This upright post turns one arm of a wafer polisher; a rocker below the deck swings it 8°. Sizes in mm, heights from the deck's top.
- Rocker: 15 bore, -113 to -105, held by a 4 mm cross pin at -109, square to the rocker.
- Bearings, 15 bore: -91 to -84 and -23 to -16, fitted from below.
- Barrel: 18.1 bore from -14 to +3, sealed by a 14.5 x 2 O-ring.
- The arm's clamp and sleeve, 18 bore, slide, turn and lift off upwards. A screw in the sleeve stands on the post's end at +68.
- Seen from above, the arm stops 2.5° clockwise of the rocker and swings 50° anticlockwise from there. Its stop is a radial 4 mm pin, tip 6 from the axis, at +34 to +42.
- Blocked arm: 476 N on the rocker, 60 from the axis.
- Splashes of pH 10 slurry.
- 240 a year.

One piece guides, drives and indexes the arm. It is turned from 304 stainless, which stands the slurry, and its seats are ground: 17.97 mm for the arm, 15.01 mm for the bearings and 14.98 mm for the rocker. The step at -16 locates the upper bearing. Between the bearings the post is relieved to 14.4 mm, so the upper one is pressed only over short seats.

A blocked arm gives 476 N × 0.060 m = 28.6 N m. Across the 15 mm diameter that is 1.9 kN on each side of the cross pin, which I trust more than a friction joint.

The arm's stop is a rebate milled into the upper end. Its wall lies 2 mm off centre, so the side of the 4 mm pin meets it just as the arm reaches its index. The floor, 2 mm from the axis, clears the pin's tip by at least 0.3 mm at 50°. The rebate runs out through the top, so the arm lifts off with its pin.

CAD program (FreeCAD, mm):

```python
"""Post. Heights are over the bench, the deck's top being at 271; x points along the arm at its index."""

import FreeCAD as App
import Part
from FreeCAD import Vector
import math

BEARING_FIT = 0.012  # the bearings' inner rings sit so tight: m5
SLIP_FIT = 0.02  # a pilot is so much under its bore
UNDERCUT = (2.5, 0.3, 0.6)  # DIN 509 E: width, depth, radius
POST_D = 18
POST_TOP = 339
ARM_ANGLE = -2.5
ARM_DOWN = 5
INDEX_PIN = (4, 12)
INDEX_Z = 310
INDEX_FLOOR, INDEX_CORNER = 2, 3.5  # the rebate in the post, on whose wall that pin stops
POST_BEARING = (15, 28, 7)
POST_SHOULDER = 255
POST_SEAL_Z = 267
POST_GROOVE = (14.8, 2.6)
POST_WAIST = 14.4
POST_PLAY = 0.03
BARREL_LOW = 180
ROCKER_LOW = 158
ROCKER_T = 8
ROCKER_BORE = 15
CROSS_D = 4  # nominal diameter: that of the drilled hole


def section(*points):
    """Edges of a round piece's half section through the points (radius, height)."""
    return Part.makePolygon([Vector(r, 0, z) for r, z in points]).Edges


def undercut(r, shoulder):
    """The end of a ground diameter under a shoulder, from below upward."""
    width, depth, radius = UNDERCUT
    neck = r - depth
    bend = radius * (1 - math.sqrt(0.5))
    corner = Part.Arc(Vector(neck, 0, shoulder - radius),
                      Vector(neck + bend, 0, shoulder - bend),
                      Vector(neck + radius, 0, shoulder))
    return section((r, shoulder - width), (neck, shoulder - width / 2), (neck, shoulder - radius)) + [corner.toShape()]


def index_rebate():
    """The rebate, from its floor outward; it runs out through the post's side and top."""
    low = INDEX_Z - ARM_DOWN - INDEX_CORNER
    box = Part.makeBox(POST_D / 2, (POST_D + INDEX_PIN[0]) / 2 + 0.5, POST_TOP + INDEX_CORNER - low,
                       Vector(INDEX_FLOOR, -INDEX_PIN[0] / 2, low))
    corners = [e for e in box.Edges if e.BoundBox.XLength > 1 and e.CenterOfMass.z < low + 1]
    return box.makeFillet(INDEX_CORNER, corners)


r = (POST_D - POST_PLAY) / 2
journal = (POST_BEARING[0] + BEARING_FIT) / 2
end = (ROCKER_BORE - SLIP_FIT) / 2
waist = POST_WAIST / 2
root = POST_GROOVE[0] / 2
low, waist_low, waist_top = ROCKER_LOW - 1, BARREL_LOW + POST_BEARING[2] + 1, POST_SHOULDER - POST_BEARING[2] - 1
groove_low, groove_top = POST_SEAL_Z - POST_GROOVE[1] / 2, POST_SEAL_Z + POST_GROOVE[1] / 2

edges = section((0, low), (end - 0.5, low), (end, low + 1), (end, BARREL_LOW - 3), (waist, BARREL_LOW - 1.5),
                (journal, BARREL_LOW), (journal, waist_low), (waist, waist_low + 2), (waist, waist_top - 2),
                (journal, waist_top), (journal, POST_SHOULDER - UNDERCUT[0]))
edges += undercut(journal, POST_SHOULDER)
edges += section((journal - UNDERCUT[1] + UNDERCUT[2], POST_SHOULDER), (r, POST_SHOULDER),
                 (r, groove_low), (root, groove_low), (root, groove_top), (r, groove_top),
                 (r, POST_TOP - 1), (r - 1, POST_TOP), (0, POST_TOP), (0, low))
post = Part.Face(Part.Wire(edges)).revolve(Vector(0, 0, 0), Vector(0, 0, 1), 360)

across = App.Rotation(Vector(0, 0, 1), -ARM_ANGLE).multVec(Vector(0, -1, 0))
start = Vector(0, 0, ROCKER_LOW + ROCKER_T / 2) - across * (POST_D / 2)
post = post.cut(Part.makeCylinder(CROSS_D / 2, POST_D, start, across))
post = post.cut(index_rebate())  # wherever the rocker has stopped, the arm cannot be clamped further out than its index

result = post
Part.show(result)
```
